- Lower plate of a camera drone's body: it ties four lower motor rings together, carries the electronics and has the battery strapped beneath.
- Datum: plate centre; y toward the tail.
- M3 posts above: (±52.1, ±42.1), (±89.2, ±9), (±15.5, ±79.2). The first four also hold the rings.
- Further M3 ring screws: (±89.2, ±22.6), (±32.6, ±79.2), on spacers of 6 mm diameter.
- Electronics: M3 on a 30.5 mm square, screwed from below.
- Video cradle: M3 at (0, −75), (0, −52).
- Two camera cheeks, 2 mm thick, with tabs 9 mm long at (±11, −92.5).
- Battery 44 mm wide, from y = −42 to 90, 2 mm below the plate; 16 mm straps at y = −28 and 62.
- Rotor axes: (±120, ±110). Blades sweep 89 mm radius just above; keep their air free.
- Load: 20 N upward at each axis.
- Dry use; 100 a year.

The plate must join four rotors without blocking their air. I cut its corners back to a 92 mm radius round each axis and leave lobes of 4.8 mm radius where the ring screws need ground.

Phenolic laminate 3 mm thick is enough. Two rotors on one side give 40 N × 68 mm at the corner posts. Over about 89 mm of net width that is 20 MPa, against a strength near 100. It is routed from sheet, so the outline needs no tooling.

- Screws of the electronics and the eight outer posts are countersunk. The battery lies only 2 mm below the electronics and the two rear posts.
- Strap slots are 19.5 × 3 mm, just outside the pack's sides.
- A tongue 29 mm wide runs forward to y = −103.5 and takes the cheeks' tabs in slots 2.3 mm wide.
- Outline corners are rounded to 7 mm.

The part in CadQuery (millimetres):

```python
"""Floor. Its countersunk side, here on top, faces the battery."""

from math import cos, radians, sin
import cadquery as cq

AXIS_X, AXIS_Y = 120, 110
PLATE_T = 3
THIN_T = 2
M3_HOLE = 3.2
SINK_D = 6.8  # for ISO 10642 M3
ROOT_ANGLE = 45
ROOT_R = 96
STAY_R, STAY_ANGLE, STAY_LOBE = 92.7, 25.6, 4.8  # the two stay screws beside each root
SCALLOP_R = 92
ROOT_X, ROOT_Y = AXIS_X - ROOT_R * cos(radians(ROOT_ANGLE)), AXIS_Y - ROOT_R * sin(radians(ROOT_ANGLE))
SIDE_X, SIDE_STAY_Y = AXIS_X - STAY_R * cos(radians(ROOT_ANGLE + STAY_ANGLE)), AXIS_Y - STAY_R * sin(radians(ROOT_ANGLE + STAY_ANGLE))
END_STAY_X, END_Y = AXIS_X - STAY_R * cos(radians(ROOT_ANGLE - STAY_ANGLE)), AXIS_Y - STAY_R * sin(radians(ROOT_ANGLE - STAY_ANGLE))
SIDE_POST_Y, END_POST_X = 9, 15.5
TONGUE_W, TONGUE_Y = 29, -103.5
CAMERA_W = 20
TAB_Y = -92.5
TAB_L = 9
CRADLE_SCREWS = (-75, -52)
STACK_PITCH = 30.5
BATTERY_SIZE = (44, 132, 44)
STRAP_YS = (-28, 62)
STRAP_W = 16
QUADRANTS = ((-1, -1), (1, -1), (1, 1), (-1, 1))


def pair(*points):
    """Each point on the left and on the right."""
    return [(side * x, y) for x, y in points for side in (-1, 1)]


def four(x, y):
    return [(i * x, j * y) for i, j in QUADRANTS]


def is_corner(edge):
    """Whether the outline kinks at this upright edge: beside a lobe or on the tongue."""
    x, y = abs(edge.Center().x), abs(edge.Center().y)
    return x < END_STAY_X - 1 or (x < SIDE_X and y < END_Y)


ROTOR_CENTRES = four(AXIS_X, AXIS_Y)
ROOT_POSTS = four(ROOT_X, ROOT_Y)
STAYS = four(SIDE_X, SIDE_STAY_Y) + four(END_STAY_X, END_Y)
WALL_POSTS = four(SIDE_X, SIDE_POST_Y) + four(END_POST_X, END_Y)
STACK_SCREWS = four(STACK_PITCH / 2, STACK_PITCH / 2)

# the outline
plate = (
    cq.Workplane("XY")
    .rect(2 * SIDE_X, 2 * END_Y)
    .extrude(PLATE_T)
    .pushPoints(ROTOR_CENTRES)
    .circle(SCALLOP_R)
    .cutBlind(PLATE_T)
    .pushPoints(pair((SIDE_X, 0)))
    .slot2D(2 * SIDE_STAY_Y + 2 * STAY_LOBE, 2 * STAY_LOBE, 90)
    .extrude(PLATE_T)
    .pushPoints([(0, -END_Y), (0, END_Y)])
    .slot2D(2 * END_STAY_X + 2 * STAY_LOBE, 2 * STAY_LOBE)
    .extrude(PLATE_T)
    .pushPoints([(0, TONGUE_Y / 2)])
    .rect(TONGUE_W, -TONGUE_Y)
    .extrude(PLATE_T)
    .edges("|Z")
    .filter(is_corner)
    .fillet(7)
)

# the holes for posts and rings and the slots for the cheeks
floor = (
    plate.faces(">Z")
    .workplane(origin=(0, 0, PLATE_T))
    .pushPoints(ROOT_POSTS + STAYS + [(0, y) for y in CRADLE_SCREWS])
    .hole(M3_HOLE)
    .pushPoints(STACK_SCREWS + WALL_POSTS)
    .cskHole(M3_HOLE, SINK_D, 90)
    .pushPoints(pair(((CAMERA_W + THIN_T) / 2, TAB_Y)))
    .slot2D(TAB_L - 0.9 + THIN_T + 0.3, THIN_T + 0.3, 90)
    .cutBlind(-PLATE_T)
    # slots for the battery straps
    .pushPoints(pair(*[(BATTERY_SIZE[0] / 2 + 1.5, y) for y in STRAP_YS]))
    .slot2D(STRAP_W + 0.5 + 3, 3, 90)
    .cutBlind(-PLATE_T)
)

result = floor
```
